Beside the beam of an electron microscope, an electrode at 500 V helps to turn the secondary electrons toward their detector, together with a magnetic field that must not be disturbed. It sits on the end of a 3 mm feedthrough rod that points at the beam and ends 14 mm from the beam axis; the electrode's face should stand 10 mm from the axis, inside an earthed 30 mm bore, which the rod enters through a 16 mm side port. Rod and electrode go in together from outside through an M12 × 1 thread, and work in vacuum; the yearly quantity is 80.

The face toward the beam should be broad, but it has to pass the M12 × 1 thread, whose core is about 10.9 mm. A 10 mm disc goes through with some 0.4 mm to spare all round. In place it keeps 3 mm from the earthed edge of the 16 mm port, ample for 500 V.

The disc is 2 mm thick, and behind it the part narrows to a 6 mm stem. The stem's hole is 3.05 mm wide and 6 mm deep, and slides over the rod for welding. Two or three spot welds at its mouth hold it, with gaps between them: a closed seam would shut air in the hole, which could then seep into the vacuum. The hole's floor is 4 mm behind the face, so with the rod pushed home the face stands 10 mm from the axis without a gauge.

Turning from bar makes the whole shape from one end. Stainless steel 304L welds well, gives off little gas and is practically non-magnetic, so it leaves the filter's field alone. The front rim and the stem's end have 0.3 mm chamfers.

The part in CadQuery (millimetres):

```python
"""Filter electrode.

The origin is the middle of the face toward the beam, 10 mm from the beam axis;
z points away from the beam, along the rod.
"""

import cadquery as cq

electrode = (
    cq.Workplane("XY")
    .circle(10 / 2)
    .extrude(2)
    .faces(">Z")
    .workplane()
    .circle(6 / 2)
    .extrude(10 - 2)
    .faces("<Z or >Z")
    .edges()
    .chamfer(0.3)
    .faces(">Z")
    .workplane()
    .hole(3.05, 10 - 4)
)

result = electrode
```
